A robot's column turns more than a full circle, so its end stop has to travel: a dog on the column pushes this block along a curved track until a damper meets a fixed lug.

Radii from the column's axis, heights from the track's floor, angles from the track's middle:

- Track: radius 229 to 273. Lug faces at ±60°, 38 high.
- Dog: ±15° wide, same radii, underside at height 40. It starts opposite the track's middle; the column must stop after 187° either way.
- Flange above, turning with the dog: underside at 72. Its screw heads, 18 wide and 12 high, pass at radius 245. The block mustn't lift out.
- One damper at each end: 30 × 90 mm, nose radius 30, stud M10 × 12.
- Load: 48 kN from the drive, 110 kN in a crash.
- 400 a year.

Stopping at 187° leaves 38° for the reach of a damper's nose plus half of the face that the dog hits. I give 32° to the nose and 6° to a raised tang.

The block is milled from tempered 42CrMo4. Its body is 43.6 mm wide, 0.4 less than the track, and 38 high, so the dog passes 2 mm above it. The tang rises to 71.7, just 0.3 under the flange, which holds the block in its track and keeps it from tipping: its tail can rise only 0.4 mm. A groove 21 wide and 14 deep lets the screw heads through.

In a crash, 110 kN acts about 15 mm above the tang's root of 43.6 × 52.6 mm: 84 MPa in bending.

The end faces are flat, with M10 threads at mid-height. The threads lie at radius 255, 4 mm outside the track's middle. From there the straight dampers run in to 3 mm inside it, and so clear the track's outer wall by 3 mm.

The model, in FreeCAD:

```python
"""Drag block."""

import math
import FreeCAD as App
import Part
from FreeCAD import Vector

PITCH = {3: 0.5, 4: 0.7, 5: 0.8, 6: 1, 8: 1.25, 10: 1.5, 12: 1.75, 16: 2, 20: 2.5, 24: 3}
POINT = 0.182  # the cone of a 140 degree drill, in diameters
BUFFER, BUFFER_NOSE, BUFFER_STUD, BUFFER_UP = (30, 90), 30, (10, 12), 19  # a crash damper: diameter and length, its nose's radius, its stud, its axis above the block's foot
X, Z = Vector(1, 0, 0), Vector(0, 0, 1)


def both(size):
    return -size / 2, size / 2


def arc_bar(r0, r1, z0, z1, half):
    """A curved bar about z, to both sides of the x axis."""
    foot = Vector(0, 0, z0)
    bar = Part.makeCylinder(r1, z1 - z0, foot, Z, 2 * half).cut(Part.makeCylinder(r0, z1 - z0, foot, Z))
    return bar.rotated(Vector(0, 0, 0), Z, -half)


def buffer_studs(radius, angle):
    """In the ends of a curved block, so that the buffers' noses reach the angle to each side."""
    line = radius - 3
    tangent = angle - math.degrees(math.asin(BUFFER_NOSE / line))
    return [
        App.Placement(Vector(0, 0, 0), App.Rotation(Z, side * tangent))
        * App.Placement(Vector(line, side * (BUFFER_NOSE - BUFFER[1]), BUFFER_UP), App.Rotation(X, -90 * side))
        for side in (1, -1)
    ]


def tapped_hole(d, depth):
    """Goes down along -z from the origin."""
    core, drilled = d - PITCH[d], depth + 2 * PITCH[d]
    point = POINT * core
    thread = Part.makeCylinder(d / 2, depth + 1, Vector(0, 0, -depth))
    drill = Part.makeCylinder(core / 2, drilled - depth, Vector(0, 0, -drilled))
    tip = Part.makeCone(0, core / 2, point, Vector(0, 0, -drilled - point))
    return thread.multiFuse([drill, tip]).removeSplitter()


CASE_SCREWS_CIRCLE, REDUCER_LENGTH, REDUCER_FLANGE = 490, 120, (10, 55)  # of reducer 1
TRACK_FLOOR = 83
TRACK_RADIUS = 251
TRACK_WIDE = 44
TRACK_PLAY = 0.4
TANG_ANGLE = 6
DRAG_ANGLE = 32
DRAG_HIGH = 38
BASE_FLOOR = (62, 90)  # its underside, and the seat of reducer 1
TRACK = [TRACK_RADIUS + side for side in both(TRACK_WIDE - TRACK_PLAY)]
DRAG_ENDS = buffer_studs(TRACK_RADIUS, DRAG_ANGLE)
TANG_PLAY, TANG_GROOVE, TANG_GROOVE_DEEP = 0.3, [CASE_SCREWS_CIRCLE / 2 + side for side in both(21)], 14
TANG_HIGH = BASE_FLOOR[1] + REDUCER_LENGTH - REDUCER_FLANGE[1] - TRACK_FLOOR - TANG_PLAY

block = arc_bar(*TRACK, 0, DRAG_HIGH, DRAG_ANGLE)
for end in DRAG_ENDS:
    beyond = Part.makeBox(200, 200, 120, Vector(-100, -100, 0))
    block = block.cut(beyond.transformed(end.toMatrix()))
block = block.fuse(arc_bar(*TRACK, DRAG_HIGH, TANG_HIGH, TANG_ANGLE)).removeSplitter()
block = block.cut(arc_bar(*TANG_GROOVE, TANG_HIGH - TANG_GROOVE_DEEP, TANG_HIGH, 2 * TANG_ANGLE))
stud_hole = tapped_hole(BUFFER_STUD[0], BUFFER_STUD[1] + 3)
for end in DRAG_ENDS:
    block = block.cut(stud_hole.transformed(end.toMatrix()))

result = block.removeSplitter()
Part.show(result)
```
